Children push a felt pen down into a drawing toy until it meets a seat, which sets its height. Something 23 mm above that seat must keep it there.

- Pen: 10 mm diameter, smooth plastic, 5 g; it enters from above.
- Pocket round the pen: 14.4 mm diameter. Its floor has a 10.7 mm hole, and two hooks close it 2.65 mm above the floor.
- Hold the pen with 2 to 5 N, so that it doesn't ride up while drawing but a child of four can change it.
- Keep the pen centred.
- Ink, sticky fingers and frequent pen changes are normal.
- One in each toy, 100,000 a year.

Holding a pen with a few newtons through many changes calls for a soft part that springs back, so the grip is moulded in silicone.

A plain ring squeezed all round would change its force sharply with small differences in the pen. Here three round ribs touch it instead. They reach in to 4.65 mm from the axis, so each is pressed back 0.35 mm by the 10 mm pen. Equal spacing centres it. I expect about 3 N, to be tested with real pens.

The ring behind the ribs is 1.5 mm thick and 14.5 mm across, so it sits lightly pressed in its 14.4 mm pocket. At 2.5 mm high it has 0.15 mm free under the hooks, which trap it without glue. The ribs' upper ends slope back by 0.6 mm to lead the pen in, and the mould's core draws from that side.

The part in build123d (millimetres):

```python
"""Pen grip. A soft ring, shut in between the pocket's floor and the hooks, whose three ribs centre the pen and hold it with about 3 N."""

from build123d import *

CUT = Mode.SUBTRACT
GRIP_ROOM = 14.4
GRIP_T = 1.5
GRIP_H = 2.5
GRIP_RIB = 2.4
GRIP_SQUEEZE = 0.35
PEN_D = 10


def ring(points, arc=360, turn=0):
    """A solid of revolution about z from (radius, height) corners; an arc of it is centred on the direction turn."""
    with BuildPart(mode=Mode.PRIVATE) as solid:
        with BuildSketch(Plane.XZ.rotated((0, 0, turn - arc / 2))):
            Polygon(*points, align=None)
        revolve(axis=Axis.Z, revolution_arc=arc)
    return solid.part


outer = GRIP_ROOM / 2 + 0.05
with BuildPart() as grip:
    with BuildSketch():
        Circle(outer)
        Circle(outer - GRIP_T, mode=CUT)
    extrude(amount=GRIP_H)
    with PolarLocations(PEN_D / 2 - GRIP_SQUEEZE + GRIP_RIB / 2, 3):
        add(ring([(0, 0), (GRIP_RIB / 2, 0), (GRIP_RIB / 2, GRIP_H - 0.6), (GRIP_RIB / 2 - 0.6, GRIP_H), (0, GRIP_H)]))

result = grip.part
```
